This is the load-bearing floor of a heavy-lift drone's hub; we need 100 a year. Positions are from its centre, y aft.
- Eight arm blocks on top, at 22.5° and every 45°: M6 threads 228, 262 and 296 out, 27 either side. Each block pulls outward with 9.1 kN.
- Posts above, with the landing legs' clamps below on the same axes: M5 at (±174, ±211) and (±174, ±257). Posts below: M8 at (±198, ±68), carrying 100 kg together.
- Wall: inside 632 across the arm faces, 612 across x and y. Its 3.5 mm tapping screws: (±298, ±48), (±48, ±298), (±206.6, ±247.8), (±247.8, ±206.6).
- M3: circuit board (±42, ±42); camera ±22 about (0, -170); radar (±22, 278). Camera and radar each have a 9 mm socket rising through the floor, at (0, -170) and (0, 278).
- Fan at (0, 160): M4 at ±25, blades from 29 to 57 diameter, drawing air from below. The air leaves under a 78 x 48 filter pad at (0, -270).
Damp, dusty air.

The arms decide the plate. Each puts 9.1 kN into six M6 screws, 1.5 kN a screw. In 3 mm plate that is 1,520 / (6 x 3) = 84 MPa of bearing pressure, which is easy for 7075-T6.

It is flat and every hole is wider than the plate is thick, so the laser cuts all of it in one go, and it is anodised against the damp.

The outline follows the wall's inside with 0.3 mm of play a side. All screw holes are clearance holes: 6.6 for the arms, 9 for the payload posts, 5.5 for the M5 posts, 3.9 for the wall. The two sensor sockets get 12 mm holes.

Twelve radial slots, 14 x 5, span exactly the ring that the fan's blades sweep, from 29 to 57 mm. Five slots of 66 x 4 let the air out. They take up 66 x 36 mm, so the filter pad covers them with a rim left to stick down.

CAD program (CadQuery, mm):

```python
"""Bottom plate."""

import math
import cadquery as cq

SIDES = (1, -1)
ARMS = 8
ARM_ANGLES = [180 / ARMS + 360 / ARMS * k for k in range(ARMS)]  # 22.5 degrees, and every 45 from there
CLEAR = {3: 3.4, 4: 4.5, 5: 5.5, 6: 6.6, 8: 9}  # clearance holes, ISO 273 medium
TAPPING_CLEAR = 3.9
HUB_FACE, HUB_FLAT = 320, 310  # centre to the arm faces, and to the four panels
PLATE_T = 3
WALL_T = 4
PLATE_PLAY = 0.3
WALL_BOSS_IN = 12
PANEL_BOSS_X = 48
CORNER_BOSS_T = 96
TERRAIN_Y = 278
TERRAIN_SCREW_X = 22
FAN_Y = 160
FAN_PITCH = 50
OUTLET_Y = -270
BOARD_SCREW = 42
GIMBAL_Y = -170
GIMBAL_SCREW = 22
PORT_HOLE = 12
ROOT_SCREWS = [(x, y) for x in (228, 262, 296) for y in (27, -27)]  # each face passes 9 kN to its plate at full thrust
LEG_Y = 234
SADDLE_X = 180
SADDLE_SCREW = 23
SADDLE_ROW = 6
FRAME_POST = (198, 68)


def polar(r, angle, across=0):
    a = math.radians(angle)
    return r * math.cos(a) - across * math.sin(a), r * math.sin(a) + across * math.cos(a)


def quarters(spots):
    return [polar(x, a, y) for a in range(0, 360, 90) for x, y in spots]


def round_arms(spots):
    return [polar(x, a, y) for a in ARM_ANGLES for x, y in spots]


def square(half, y=0):
    return [(sx * half, y + sy * half) for sx in SIDES for sy in SIDES]


CORNER_BOSSES = [polar(HUB_FACE - WALL_BOSS_IN, -s * ARM_ANGLES[0], s * CORNER_BOSS_T) for s in SIDES]
WALL_SCREWS = quarters([polar(x, 45, y) for x, y in CORNER_BOSSES] + [(HUB_FLAT - WALL_BOSS_IN, s * PANEL_BOSS_X) for s in SIDES])
SADDLES = [(sx * SADDLE_X, sy * LEG_Y) for sx in SIDES for sy in SIDES]
POSTS = [(x - math.copysign(SADDLE_ROW, x), y + s * SADDLE_SCREW) for x, y in SADDLES for s in SIDES]
FRAME_POSTS = [(sx * FRAME_POST[0], sy * FRAME_POST[1]) for sx in SIDES for sy in SIDES]
TERRAIN_SCREWS = [(s * TERRAIN_SCREW_X, TERRAIN_Y) for s in SIDES]
FAN_SCREWS = square(FAN_PITCH / 2, FAN_Y)


def hub_plan(inset=0):
    """An octagon with a face square to each arm, and the four corners on the axes cut off for the panels."""
    return (
        cq.Sketch()
        .regularPolygon((HUB_FACE - inset) / math.cos(math.pi / ARMS), ARMS)
        .rect(2 * (HUB_FLAT - inset), 2 * (HUB_FLAT - inset), mode="i")
    )


plate = (
    cq.Workplane("XY")
    .placeSketch(hub_plan(WALL_T + PLATE_PLAY))
    .extrude(PLATE_T)
    .faces(">Z")
    .workplane(origin=(0, 0, 0))
    .pushPoints(round_arms(ROOT_SCREWS)).hole(CLEAR[6])
    .pushPoints(POSTS).hole(CLEAR[5])
    .pushPoints(WALL_SCREWS).hole(TAPPING_CLEAR)
    .pushPoints(FRAME_POSTS).hole(CLEAR[8])
    .pushPoints(square(BOARD_SCREW) + square(GIMBAL_SCREW, GIMBAL_Y) + TERRAIN_SCREWS).hole(CLEAR[3])
    .pushPoints([(0, GIMBAL_Y), (0, TERRAIN_Y)]).hole(PORT_HOLE)
    .pushPoints(FAN_SCREWS).hole(CLEAR[4])
)

# the fan's inlet behind the board, and the air's way out ahead of it
inlet = cq.Workplane("XY", origin=(0, FAN_Y, 0)).polarArray(21.5, 0, 360, 12).slot2D(14, 5).extrude(PLATE_T)
outlet = cq.Workplane("XY", origin=(0, OUTLET_Y, 0)).rarray(1, 8, 1, 5).slot2D(66, 4).extrude(PLATE_T)

result = plate.cut(inlet).cut(outlet)
```
